The liquid tank of a spraying drone is weighed in flight. This part holds the tank on the weighing beams.

Datum: the tank's centre in plan; x forward, y across, mm.
- Beams: two, running across at x ±130, 25.4 wide, with M6 threads at y ±218.
- Tank: 600 × 480 at mid-height, tapering to 587 × 467 at its base, lower edges rounded to 50. Beneath it a sump, 170 across at the top, reaches 40 down and carries a filter head 90 across.
- The tank rests on two foam strips, 60 wide, 370 long and 15 thick, at x ±130.
- Two 38 mm straps go round tank and cradle at x ±200.
- Load: 95 kg at up to 4.7 g, about 4.4 kN.
- The tank must lift out with its filter head on.
- Wet with spray; 30 a year.

The foam strips lie right above the beams, so the 4.4 kN goes straight down and hardly bends the floor. That allows 2.28 mm sheet. I use 5052, which folds without cracking and resists the wet.

The floor is 600 × 480 mm. Its four edges are folded up by 45 mm, which stiffens it and stands about 28 mm up beside the tank. If a strap loosens, the tank can only shift by some 8 mm. The lips stop short of the corners, so the folds don't tear there.

A 190 mm hole passes the sump and the filter head. Four windows save mass, clear of the loaded strips. Four 6.6 mm holes take the screws into the beams, outside the ends of the foam.

Cutting and folding one sheet needs no tooling at 30 a year.

The model, in FreeCAD:

```python
"""Tank cradle."""

import math

import FreeCAD as App
import Part
from FreeCAD import Vector

LIP_RELIEF = 6
TANK_L = 600
TANK_W = 480
BEAM_X = 130
CRADLE_T = 2.28
CRADLE_R = 2.5
CRADLE_LIP = 45
CRADLE_HOLE = 190
CRADLE_SCREWS = [(x, y) for x in (-BEAM_X, BEAM_X) for y in (-218, 218)]


def lip(length, height, thick, radius):
    """A flange bent up from a floor on z = 0; the bend runs along x, and the flange's outer face is y = 0."""
    bend = radius + thick

    def point(y, z):
        return Vector(-length / 2, y, z)

    def bend_middle(r):
        return point(-bend + r * math.sqrt(0.5), bend - r * math.sqrt(0.5))

    flange = Part.Wire([
        Part.Arc(point(-bend, 0), bend_middle(bend), point(0, bend)).toShape(),
        Part.LineSegment(point(0, bend), point(0, height)).toShape(),
        Part.LineSegment(point(0, height), point(-thick, height)).toShape(),
        Part.LineSegment(point(-thick, height), point(-thick, bend)).toShape(),
        Part.Arc(point(-thick, bend), bend_middle(radius), point(-bend, thick)).toShape(),
        Part.LineSegment(point(-bend, thick), point(-bend, 0)).toShape(),
    ])
    return Part.Face(flange).extrude(Vector(length, 0, 0))


def rounded_box(x, y, length, width, height, radius):
    """A box centred on (x, y) that stands on z = 0, with its upright edges rounded."""
    box = Part.makeBox(length, width, height, Vector(x - length / 2, y - width / 2, 0))
    upright = [e for e in box.Edges if abs(e.Length - height) < 1e-6]
    return box.makeFillet(radius, upright)


def cradle_floor(thick):
    length = TANK_L - 2 * (CRADLE_R + CRADLE_T)
    width = TANK_W - 2 * (CRADLE_R + CRADLE_T)
    floor = Part.makeBox(length, width, thick, Vector(-length / 2, -width / 2, 0))
    holes = [Part.makeCylinder(CRADLE_HOLE / 2, thick)]
    for x, y in CRADLE_SCREWS:
        holes.append(Part.makeCylinder(3.3, thick, Vector(x, y, 0)))
    for side in (-1, 1):
        holes.append(rounded_box(0, side * 320 / 2, 170, 80, thick, 30))
        holes.append(rounded_box(side * 430 / 2, 0, 80, 340, thick, 30))
    return floor.cut(holes)


length = TANK_L
width = TANK_W
height = CRADLE_LIP
thick = CRADLE_T
radius = CRADLE_R

floor = cradle_floor(thick)

lips = []
for turn, along, across in ((0, length, width), (90, width, length), (180, length, width), (270, width, length)):
    flange = lip(along - 2 * (radius + thick + LIP_RELIEF), height, thick, radius)
    flange.translate(Vector(0, across / 2, 0))
    flange.rotate(Vector(0, 0, 0), Vector(0, 0, 1), turn)
    lips.append(flange)

result = floor.multiFuse(lips).removeSplitter()
Part.show(result)
```
